- Joins the upper and lower skins of a drone's centre wing along the left leading edge, and guides the upper skin home when the body is closed.
- Datum: aircraft centreline, x to the left, y aft. The skins meet on a flat plane.
- The leading edge passes x = 300, y = -122 and is swept 22.3°. Near x = 80, y = -243 it has run through a fillet into the fuselage side. In that fillet the upper skin's edge stands up to 2.5 mm outside the lower skin's.
- Both skins are 0.8 mm thick; their inner surfaces are supplied as CAD surfaces.
- Wing ribs at x = 113 and 231 start 11 mm behind the skins' inner leading edge. Another rib's inboard face is at x = 296.4.
- Loads: air pressure, and knocks that try to peel the seam open. Use from 0 to 40 °C.
- 120 a year.

Butted edge to edge, the skins would offer the adhesive 0.8 mm. I give each one a 10 mm lap instead, which still stops ahead of the ribs at 11 mm.

The strip follows a doubly curved edge that turns into a fuselage fillet. Printing it in PA12 powder gives that shape without a tool, and nylon grows with heat much as plastic skins do. It is an open channel with a 0.9 mm wall, since a solid nose would only add weight. Its outside lies 0.16 mm inside the skins for the adhesive, and up to 0.4 mm inside them in the root fillet.

In that fillet the strip steps out by up to 2.5 mm just above the seam, so that each half follows its own skin. A plain channel along the lower skin's edge would leave up to 2.9 mm under the upper one at the seam, too much to bond it well or to guide it home. A slot of up to 1.7 mm would also stay open between the two skins; the step lies over the lower skin's edge and closes it. The channel's inside runs on without a step, so the wall there is up to 3.6 mm thick, for a fraction of a gram.

All sections are cut at one angle, 30° to the centreline. That crosses the swept wing edge nearly square and still meets the fuselage side, so one run of sections covers both. The outer end stops near x = 294, short of the last rib.

The part in FreeCAD (millimetres):

```python
"""Left front strip."""

import math

import FreeCAD as App
import Part
from FreeCAD import Vector

CHORD_Z = 174  # chord plane of the centre wing, and parting of the two centre shells
NOSE_Y, NOSE_Z, TAIL_Y = -416, 149, 205
FUSELAGE = [  # y, half width, top, keel
    (-400, 32, 172, 129), (-360, 57, 192, 115), (-290, 74, 214, 104), (-200, 83, 233, 96), (-120, 86, 246, 94),
    (-20, 83, 257, 97), (80, 69, 262, 118), (150, 54, 257, 143), (205, 41, 242, 161), (250, 31, 228, 164)]
TAIL_TIP = 245  # where the mould closes, behind the open tail
FULLNESS = {1: 2.2, -1: 2.4}  # of the sections above and below the parting; 2 is an ellipse
ROOT_BLEND = {1: 30, -1: 18}  # reach of the fillets between wing and fuselage
BODY_WALL, BODY_DRAFT = 0.8, 3.5
HATCH_SLOPE = 12.3
BOND = 0.16  # line of methacrylate adhesive between two shells, and between a shell and its ribs
SEAM_LAP, STRIP_WALL = 10, 0.9  # printed joining strips lap each shell so far behind its rim
SEAM_STRIP = (-100, -3, 280)  # the y, and the first and last x, from which its sections slant out to the rim
STRIP_SLANT = 30
STRIP_STEP = 0.3  # height over the seam at which a channel's upper half begins, clear of the lower shell's rim
SEAM_X = 300
SEAM_LE, SEAM_TE = -122, 97
LE_SWEEP = 22.3
TE_SWEEP = 16.4
TE_SWEEP_INNER = 12.5
THICKNESS, CAMBER, REFLEX_AT = 0.12, 0.018, 0.85  # reflexed section; the camber runs out toward the tip as washout
TE_RADIUS = 0.7  # of the mould's trailing edge
FIN_STATION = 584
BOOM_X = 250
BOOM_Z = 157
BOOM = [(0, 22, 24), (125, 22, 24), (165, 18, 18), (230, 18, 16.5), (330, 18.5, 15.5), (385, 22, 15), (420, 23, 15)]  # y, half width, height over the parting
BOOM_FULLNESS, BOOM_WALL = 3, 0.8
SPINE_BLEND = 5


def tan(degrees):
    return math.tan(math.radians(degrees))


def sin(degrees):
    return math.sin(math.radians(degrees))


def cos(degrees):
    return math.cos(math.radians(degrees))


def batten(xs, ys):
    """A fair curve through the points, which never overshoots them."""
    steps = [b - a for a, b in zip(xs, xs[1:])]
    rates = [(b - a) / h for a, b, h in zip(ys, ys[1:], steps)]
    slopes = [rates[0], *(3 * (g + h) / ((2 * h + g) / p + (h + 2 * g) / q) if p * q > 0 else 0 for p, q, g, h in zip(rates, rates[1:], steps, steps[1:])), rates[-1]]

    def at(x):
        k = min(max(sum(a <= x for a in xs) - 1, 0), len(steps) - 1)
        t = min(max((x - xs[k]) / steps[k], 0), 1)
        return (1 - t) ** 2 * ((1 + 2 * t) * ys[k] + t * steps[k] * slopes[k]) + t * t * ((3 - 2 * t) * ys[k + 1] + (t - 1) * steps[k] * slopes[k + 1])
    return at


def blend(a, b, reach):
    """The smaller of two values, filleted where they are within reach of each other."""
    return min(a, b) - max(reach - abs(a - b), 0) ** 3 / (6 * reach * reach)


def crossing(f, inside, outside):
    """Where f turns from negative to positive."""
    while abs(outside - inside) > 0.0005:
        middle = (inside + outside) / 2
        inside, outside = (middle, outside) if f(middle) < 0 else (inside, middle)
    return (inside + outside) / 2


def spline(points):
    """A cubic through the points at whole parameters, which leaves each end along its chord."""
    last = len(points) - 1
    poles = list(points)
    for _ in range(50):  # relax the poles until the curve meets the points
        poles[0] = (points[0] * 2 + points[1] - poles[1]) / 2
        for k in range(1, last):
            poles[k] = (points[k] * 6 - poles[k - 1] - poles[k + 1]) / 4
        poles[last] = (points[last] * 2 + points[last - 1] - poles[last - 1]) / 2
    start = [points[0], points[0] + (points[1] - points[0]) / 3]
    end = [points[-1] + (points[-2] - points[-1]) / 3, points[-1]]
    curve = Part.BSplineCurve()
    curve.buildFromPolesMultsKnots([*start, *poles[1:-1], *end], [4, *[1] * (last - 1), 4], [float(k) for k in range(last + 1)], False, 3)
    return curve.toShape()


def fair(sections):
    """A solid through many sections, lofted five at a time."""
    faces = [face for k in range(0, len(sections) - 1, 4) for face in Part.makeLoft(sections[k : k + 5], False, False, False, 8).Faces]
    skin = Part.Compound([*faces, Part.Face(sections[0]), Part.Face(sections[-1])])
    skin.sewShape()
    return Part.Solid(skin.Shells[0])


def wing_edges(x):
    """Leading and trailing edge at x from the middle."""
    out = x - SEAM_X
    return SEAM_LE + out * tan(LE_SWEEP), SEAM_TE + out * tan(TE_SWEEP if out > 0 else TE_SWEEP_INNER)


def foil(y, z, lead, trail, thickness, camber, wall):
    """How far a point lies outside an aerofoil's mould, which is one wall under its outside; z counts from the chord."""
    lead, trail, k = lead + wall, trail - wall - TE_RADIUS, 2.6 * (thickness * (trail - lead) / 2 - wall)
    u = min((y - lead) / (trail - lead), 1)
    v = max(u, 0)
    off = math.hypot(z - 9.6 * camber * (trail - lead) * v * (1 - v) * (REFLEX_AT - v), max(y - trail, 0))
    square = (k * k * (1 - v) ** 2 + TE_RADIUS**2) * u  # of the half thickness
    nose = k * k * (1 - v) * (1 - 3 * v) / (trail - lead) / 2
    return (off * off - square) / (math.hypot(off, nose) + math.sqrt(max(square, 0) + nose * nose))


def wing_mould(x, y, z, wall):
    return foil(y, z, *wing_edges(x), THICKNESS, CAMBER * min(1, 1 - (x - SEAM_X) / FIN_STATION), wall)


RISE = [math.sqrt(row[0] - NOSE_Y) for row in FUSELAGE]  # the nose grows as a parabola


def hatch_z(y):
    return NOSE_Z + (y - NOSE_Y) * tan(HATCH_SLOPE)


def waist_z(y):
    """The fuselage's widest line, which droops toward the nose."""
    return blend(CHORD_Z, hatch_z(y), 10)


def fuselage_line(sizes):
    """One column of the fuselage's rows, less the wall, over the nose's parabola."""
    line = batten([0, *RISE], [0, *(size - BODY_WALL for size in sizes)])
    return lambda s: line(max(s, 1)) / max(s, 1)


HALF_WIDTH = fuselage_line([row[1] for row in FUSELAGE])
HEIGHT = {1: fuselage_line([row[2] - waist_z(row[0]) for row in FUSELAGE]), -1: fuselage_line([waist_z(row[0]) - row[3] for row in FUSELAGE])}
BOOM_HALF, BOOM_CROWN = (batten([row[0] for row in BOOM], [row[k] for row in BOOM]) for k in (1, 2))


def boom_mould(x, y, z):
    """About the boom's own axis."""
    half, high = BOOM_HALF(abs(y)) - BOOM_WALL, BOOM_CROWN(abs(y)) - BOOM_WALL
    full = (abs(x / half) ** BOOM_FULLNESS + (max(z, 0) / high) ** BOOM_FULLNESS) ** (1 / BOOM_FULLNESS)
    return (full - 1) * half + tan(BODY_DRAFT) * z * abs(x) / half


def centre_mould(x, y, z, side):
    """How far a point lies outside the mould of the upper (1) or lower (-1) centre shell."""
    x, behind, n = abs(x), y - NOSE_Y - BODY_WALL, FULLNESS[side]
    s, up = math.sqrt(max(behind, 0)), (z - waist_z(y)) * side
    ring = ((x / HALF_WIDTH(s)) ** n + (max(up, 0) / HEIGHT[side](s)) ** n) ** (1 / n)
    behind *= 1 - (max(y - TAIL_Y, 0) / (TAIL_TIP - TAIL_Y)) ** 3
    pod = (ring * ring - behind) / ((ring + s) * ring / max(math.hypot(x, max(up, 0)), 1e-6) + 1) + tan(BODY_DRAFT) * up / (1 + max(up, 0) / 10)
    wing = wing_mould(x, y, max((z - CHORD_Z) * side, 0) * side, BODY_WALL)
    if side > 0 and abs(x - BOOM_X) < 40:
        lead, trail = wing_edges(x)
        plan = max(lead + BODY_WALL - y, y - trail + BODY_WALL) + tan(3 * BODY_DRAFT) * (z - CHORD_Z) + SPINE_BLEND / 6
        wing = blend(wing, -blend(-boom_mould(x - BOOM_X, 0, z - BOOM_Z), -plan, 4), SPINE_BLEND)
    return blend(pod, wing, ROOT_BLEND[side] * min(1, x / 40 + 0.01))


def lap(mould, rim, inward, inset):
    """Points across a seam, so far inside the mould: from the upper shell round the rim to the lower one."""
    start = rim + inward * crossing(lambda s: mould(*(rim + inward * s)) + inset, 6, -1)

    def on_shell(share, side):
        def at(turn):
            return start + (inward * cos(turn) + Vector(0, 0, side * sin(turn))) * (share * (SEAM_LAP - inset))
        return at(crossing(lambda turn: mould(*at(turn)) + inset, 0, 110))
    shares = (0.1, 0.28, 0.58, 1)
    return [*(on_shell(share, 1) for share in shares[::-1]), start, *(on_shell(share, -1) for share in shares)]


def strip_section(mould, inside, inward):
    """A joining strip where the rim is met from a point inside: a channel in a leading edge, which steps out to the upper shell."""
    rim = inside - inward * crossing(lambda s: mould(*(inside - inward * s)), 0, 300)
    outer = lap(mould, rim, inward, BOND)
    inner, lower = lap(mould, rim, inward, BOND + STRIP_WALL), outer[4:]
    upper = [p + inward * crossing(lambda s: mould(*(p + inward * s), (1,)) + BOND, 1, -6) for p in (*outer[:4], outer[4] + Vector(0, 0, STRIP_STEP))]  # moved out to the upper shell
    return Part.Wire([spline(upper), Part.makeLine(upper[-1], lower[0]), spline(lower), Part.makeLine(lower[-1], inner[-1]), spline(inner[::-1]), Part.makeLine(inner[0], upper[0])])


def seam_strip():
    """Bonded into the lower shell's rim; it guides the upper shell home and laps the seam"""
    def mould(x, y, z, sides=(1, -1)):
        return max(centre_mould(x, y, z, side) for side in sides) + BOND * math.exp(-((x - 80) / 20) ** 2)  # more adhesive in the root's fillet
    y, first, last = SEAM_STRIP
    inward = Vector(-sin(STRIP_SLANT), cos(STRIP_SLANT), 0)
    return fair([strip_section(mould, Vector(first + (last - first) * k / 64, y, CHORD_Z), inward) for k in range(65)])


result = seam_strip()
Part.show(result)
```
